Design the screw that drives the carriage of a hand-wound stage. Distances run from its thrust face, positive toward the knob.

- The thrust face runs on a 12 mm acetal flange. The journal passes two acetal bushes, bore 5.04 mm, and leaves the second flange at +23 mm.
- There two M5x0.5 nuts, 2.5 mm thick each, set the end play.
- The knob has a 4 H7 bore, reaching to +39.5 mm. It must seat on a shoulder at +29 mm, and its M4 cup-point screw presses at +32 mm.
- The carriage nut is Tr8x2, core 6 mm, wound on from the far end. At the knob end of the travel it touches the flange; its first 4 mm are bored out to 10 mm, and its thread starts at −5.2 mm.
- The far block's face is at −115 mm, with a 5.04 mm bush in a blind hole 7 mm deep. The screw must float there.
- Thrust 50 N, at worst 600 N; torque 0.6 N m.
- Indoor use, bare hands. The shop rolls only fastener threads.

Bare hands and a long cut thread suggest free-machining 303 stainless, turned from cold-drawn bar. Since Tr8x2 cannot be rolled here, it is cut in short stretches with the full bar close behind each.

The collar is 9.5 × 1 mm, so it clears the nut's recess by 0.25 mm all round. The groove ends at −4 mm and runs out before the collar, so the nut always finds full thread.

The thread stops 0.5 mm short of the far block. Its end is chamfered to below the 5.5 mm root, and the 4.98 mm tail is thinner still, so the nut winds on freely. The tail is 7 mm long and keeps 0.5 mm from the blind floor.

The 4.98 mm journal ends at +29 mm in a 45 degree cone, which is the knob's shoulder, with M5x0.5 on the stretch before it. The 3.98 mm spigot has a milled flat 1.5 mm from the axis. Taken as a 3.49 mm round, it sees 72 N/mm² of shear at 0.6 N m, against a shear yield of about 230.

The model, in build123d:

```python
"""Lead screw. The collar's thrust face is at z = 0. Above it: the journal, threaded at its end for the lock nuts, and the knob's spigot."""

from math import ceil, radians, tan
from build123d import *

TRAVEL = 75
CARRIAGE_L = 40
EDGE = 0.3  # chamfer on edges and mouths
FLANGE_T = 1.5
COLLAR_D, COLLAR_T = 9.5, 1
LOCK_D = 5
TAIL_GAP = 0.5
GAP = TRAVEL + CARRIAGE_L + FLANGE_T  # between the blocks
SCREW_D, PITCH, ROOT_D, THREAD_ANGLE = 8, 2, 5.5, 30  # cut rather than rolled
ROOT_WIDTH = 0.7  # with 0.1 of backlash
THREAD_L = GAP - FLANGE_T - TAIL_GAP  # with the collar
RUN_OUT_AT, RUN_OUT_ANGLE = 2 * PITCH, 45  # from the thrust face
THREAD_CHAMFER = 1.3  # to below the root
JOURNAL_D = LOCK_D - 0.02  # 5 f7
JOURNAL_L, TAIL_L = 29, 7
KNOB_BORE = 4  # H7
SPIGOT_D, SPIGOT_L = KNOB_BORE - 0.02, 9
SPIGOT_STEP = (JOURNAL_D - SPIGOT_D) / 2
FLAT_AT, FLAT_L = 1.5, 4.5  # from the axis, and along it
RECESS_DEPTH = 5.5
KNOB_SCREW_AT = 8.5
KNOB_AT = JOURNAL_L - RECESS_DEPTH  # from the thrust face: it stops on the journal's end, clear of the flange
UP = (Align.CENTER, Align.CENTER, Align.MIN)
DOWN = (Align.CENTER, Align.CENTER, Align.MAX)


def thread_groove(root_d, root_width, way, cone_angle=0):
    """One turn of a trapezoidal groove that opens outward (1) or inward (-1)."""
    depth = 0.75 * PITCH
    root, rim = root_d / 2, root_d / 2 + way * depth
    narrow = root_width / 2
    wide = narrow + depth * tan(radians(THREAD_ANGLE / 2))
    with BuildPart() as groove:
        with BuildLine() as path:
            Helix(PITCH, PITCH, root, cone_angle=cone_angle)
        with BuildSketch(Plane.XZ):
            Polygon((root, -narrow), (rim, -wide), (rim, wide), (root, narrow), align=None)
        sweep(path=path.line, is_frenet=True)
    return groove.part


def turns(length):
    return [(0, 0, -n * PITCH) for n in range(ceil(length / PITCH) + 2)]


groove, run_out = thread_groove(ROOT_D, ROOT_WIDTH, 1), thread_groove(ROOT_D, ROOT_WIDTH, 1, RUN_OUT_ANGLE)
with BuildPart() as screw:
    Cylinder(SCREW_D / 2, THREAD_L, align=DOWN)
    chamfer(screw.edges().sort_by(Axis.Z)[0], THREAD_CHAMFER)
    with Locations((0, 0, -RUN_OUT_AT - PITCH)), Locations(turns(THREAD_L - RUN_OUT_AT)):
        add(groove, mode=Mode.SUBTRACT)
    with Locations((0, 0, -RUN_OUT_AT)):
        add(run_out, mode=Mode.SUBTRACT)
    Cylinder(COLLAR_D / 2, COLLAR_T, align=DOWN)
    with Locations((0, 0, JOURNAL_L)):
        Cylinder(JOURNAL_D / 2, JOURNAL_L + THREAD_L + TAIL_L, align=DOWN)
        chamfer(screw.edges().sort_by(Axis.Z)[-1], SPIGOT_STEP)
        Cylinder(SPIGOT_D / 2, SPIGOT_L, align=UP)
    ends = screw.edges().filter_by(GeomType.CIRCLE).sort_by(Axis.Z)
    chamfer([ends[0], ends[-1]], EDGE)
    with Locations((0, FLAT_AT, KNOB_AT + KNOB_SCREW_AT)):  # flat for the knob's set screw
        Box(JOURNAL_D, JOURNAL_D, FLAT_L, align=(Align.CENTER, Align.MIN, Align.CENTER), mode=Mode.SUBTRACT)

result = screw.part
```
